- Covers an electrical cabinet under a conveyor table and keeps dust from the returning belt off the switchgear.
- Datum: top edge of the cabinet's back. Back and sides end level there; the cabinet is 1,320 mm wide and 320 mm deep, open at the front.
- The table's side rail crosses above the front, its underside 41.5 mm over the datum. The gap below it must be closed, since the two doors in front seal only against the rail.
- A belt support, 30 mm high, crosses 11.5 mm above the datum and ends 315 mm in front of the back.
- Carries only itself; dry indoor air.
- 60 a year.

The support decides the shape. A roof at rail height would run into it, and a flat roof below it would leave a slot of some 40 mm behind the doors' top edges. So the sheet lies flat on the cabinet's edges, its top 10 mm under the support, and turns up at the front to meet the rail. The lip stands 3.5 mm clear of the support's end.

One piece of 1.5 mm DC01 with a single bend does both jobs, and a press brake makes it without special tools. The lip, 41.5 mm high over the outside, also stiffens the long front edge, which has nothing under it for 1,320 mm. The other three edges are welded to back and sides, which closes the joints to dust. Paint follows the welding.

The part in FreeCAD (millimetres):

```python
"""Cabinet roof. It stays clear of the belt, and its lip reaches up to the rail."""

import math

import FreeCAD as App
import Part
from FreeCAD import Vector

WORK_Z = 950  # top of the conveyor belt, above the floor
SKIN = 1.5  # doors, panels and covers
TUBE = 60
BAY = 1380
RAIL_H = 150
RAIL_UNDER = WORK_Z - RAIL_H
SILL_TOP = 100
SIDE_OPENING = RAIL_UNDER - SILL_TOP
CABINET_W = BAY - TUBE
CABINET_H = 660
CABINET_DEPTH = 320


def at(y, z):
    """Point of the section, on the left end of the roof."""
    return Vector(-CABINET_W / 2, y, z)


lip_top = SIDE_OPENING - CABINET_H + SKIN

# the inside radius of the bend is one thickness
inner = SKIN
outer = inner + SKIN
bend_y = outer - CABINET_DEPTH
bend_z = outer
diag = math.sqrt(0.5)

section = Part.Wire([
    Part.LineSegment(at(0, 0), at(bend_y, 0)).toShape(),
    Part.Arc(
        at(bend_y, 0),
        at(bend_y - outer * diag, bend_z - outer * diag),
        at(-CABINET_DEPTH, bend_z),
    ).toShape(),
    Part.LineSegment(at(-CABINET_DEPTH, bend_z), at(-CABINET_DEPTH, lip_top)).toShape(),
    Part.LineSegment(at(-CABINET_DEPTH, lip_top), at(SKIN - CABINET_DEPTH, lip_top)).toShape(),
    Part.LineSegment(at(SKIN - CABINET_DEPTH, lip_top), at(SKIN - CABINET_DEPTH, bend_z)).toShape(),
    Part.Arc(
        at(SKIN - CABINET_DEPTH, bend_z),
        at(bend_y - inner * diag, bend_z - inner * diag),
        at(bend_y, SKIN),
    ).toShape(),
    Part.LineSegment(at(bend_y, SKIN), at(0, SKIN)).toShape(),
    Part.LineSegment(at(0, SKIN), at(0, 0)).toShape(),
])

result = Part.Face(section).extrude(Vector(CABINET_W, 0, 0))
Part.show(result)
```
